Fan and motor noise fills the pressure room of a spa air blower, and a lining on the room's round wall has to soak some of it up. The wall measures Ø144.6 at the joint face and narrows by 1.1° a side up to a ledge 59 mm above that face, and its lowest 3 mm must stay free for the lower housing's centring lip; inside it, a hood of Ø110 has its lower edge at 55 mm, all the delivered air rises between hood and wall towards a Ø29.6 outlet, and three mains cores hang out to 59 mm from the axis. The air is damp and reaches 80 °C, the lining must not feed a fire, and 30,000 are needed a year.

Open-cell polyurethane foam absorbs sound and can be had flame-retardant. It must be a polyether type, for polyester foam crumbles in hot, damp air. I cut it as a plain strip on a steel-rule die and curl it into the housing, where it is bonded, so no moulded ring is needed.

The thickness is a balance between sound and air. At 8 mm the inner face stands at 64 mm radius at the bottom and, as the wall narrows, at 63.2 mm by the hood's lower edge. That leaves about 3,050 mm² round the hood, over four times the outlet's area, and about 4 mm to the cores. At 12 mm the cores would all but touch the foam.

The strip is 48 mm high and starts 7 mm above the joint face, clear of the lip, so it ends at 55 mm, 4 mm below the ledge. Its outer face is about 450 mm long and covers 358°. The 2.5 mm gap between its ends closes as the wall narrows and presses the foam together towards the top.

The model, in FreeCAD:

```python
"""Lining foam, curled but drawn without the wall's taper; z = 0 is its lower end, 7 mm above the joint face."""

import FreeCAD as App
import Part
from FreeCAD import Vector

LINING_R, LINING_T, LINING_H, LINING_ARC = 72, 8, 48, 358

profile = Part.Face(Part.makePolygon([
    Vector(LINING_R - LINING_T, 0, 0),
    Vector(LINING_R, 0, 0),
    Vector(LINING_R, 0, LINING_H),
    Vector(LINING_R - LINING_T, 0, LINING_H),
    Vector(LINING_R - LINING_T, 0, 0),
]))
foam = profile.revolve(Vector(0, 0, 0), Vector(0, 0, 1), LINING_ARC)

result = foam
Part.show(result)
```
